The electrics in a mobile robot's base, 4.7 kg of boxed units, need one carrier that can be wired on the bench and dropped in. 300 a year; dry, with vibration from driving. Positions in mm from its centre:

- Four welded posts with M5 threads: (±266, ±123).
- M4 screws through the units' 3 mm feet. Drives: x = -240, 190, 240, y = ±83. Computer x = -150 and converter x = -40: y = -118, -2. Resistor x = 40: y = -118, 18. Contactors x = 120: y = -116, -54, -21, 41. Fuse x = 120: y = 57, 123. Control fuse x = 78: y = -113, -57. Terminals x = 78: y = -18, 98.
- A circuit board, held 4 above the carrier's top: x = -206, -94; y = 29, 111.
- Two 7 mm charging leads come up at (±32, 35).
- Room: x = ±283, y = -144 to 162.

The units need many screw points in one plane, so the carrier is a flat plate, laser-cut from S235, tapped and zinc-plated. No bends are needed, since four posts hold it near its corners.

A thickness of 4 mm gives the M4 screws almost six turns of thread in the plate itself. That saves loose nuts under a panel that is fitted from above. The outline is 556 x 270, which leaves 5 mm to each side of the room and 12 mm from the post holes' centres to the edges.

The post holes are 7 mm for M5 screws, so welded posts may stand 1 mm out of place. Holes of 4.2 take press-in standoffs for the circuit board. These are 8 mm long and sit flush with the underside, so they stand 4 mm above the plate. The charging leads come up through one slot of 88 x 24 with round ends. Its bare steel edge is only 3.5 mm from them and would chafe them as the robot shakes, so each lead wears a shrink sleeve, 1 mm thick and 40 mm long, where it passes the plate. Shrunk on before the panel is dropped in, the sleeve can't slide away, and it still clears the edge by 2.5 mm.

The model, in build123d, has only the plate; the standoffs and the leads' sleeves are bought:

```python
"""Panel."""

from build123d import *

SIDES = (1, -1)
COVER_HOLE = 7
PANEL_POSTS = [(s * 266, y) for s in SIDES for y in (337, 583)]
BOARD_RAIL = 4
PANEL, PANEL_Y, PANEL_T = (556, 270), 460, 4
UNITS = {"Servo drive": ((40, 150, 100), 8, [(240, 460), (-240, 460), (190, 460)]),
         "Computer": ((120, 100, 50), 6, [(-150, 400)]),
         "Converter": ((70, 100, 35), 4, [(-40, 400)]),
         "Braking resistor": ((40, 120, 25), 1, [(40, 410)]),
         "Contactor": ((46, 46, 60), 3, [(120, 375), (120, 470)]),
         "Fuse holder": ((30, 50, 30), 2, [(120, 550)]),
         "Control fuse": ((20, 40, 24), 2, [(78, 375)]),
         "Terminal block": ((30, 100, 30), 7, [(78, 500)])}
MAIN_BOARD = (120, 90)
MAIN_BOARD_AT = (-150, 530)
CHARGE_Y = 490
CHARGE_X = 32


def shifted(spots, *by):
    return [tuple(a + b for a, b in zip(spot, by)) for spot in spots]


def corners_of(size):
    """Mounting holes of a board."""
    return [(a * (size[0] / 2 - BOARD_RAIL), b * (size[1] / 2 - BOARD_RAIL)) for a in SIDES for b in SIDES]


def feet_of(units):
    return [(x, y + s * (size[1] / 2 + 8)) for size, _, spots in units.values() for x, y in spots for s in SIDES]


UNIT_SCREWS = feet_of(UNITS)


def holes(d, spots):
    with Locations(*spots):
        Circle(d / 2, mode=Mode.SUBTRACT)


def slots(length, width, spots, turn=0):
    with Locations(*spots):
        SlotOverall(length, width, turn, mode=Mode.SUBTRACT)


with BuildPart() as part:
    with BuildSketch():
        RectangleRounded(*PANEL, 6)
        holes(COVER_HOLE, shifted(PANEL_POSTS, 0, -PANEL_Y))
        holes(4, shifted(UNIT_SCREWS, 0, -PANEL_Y))
        holes(4.2, shifted(corners_of(MAIN_BOARD), MAIN_BOARD_AT[0], MAIN_BOARD_AT[1] - PANEL_Y))
        slots(2 * CHARGE_X + 24, 24, [(0, CHARGE_Y + 10 - PANEL_Y)])  # the charging leads wear sleeves here
    extrude(amount=PANEL_T)

result = part.part
```
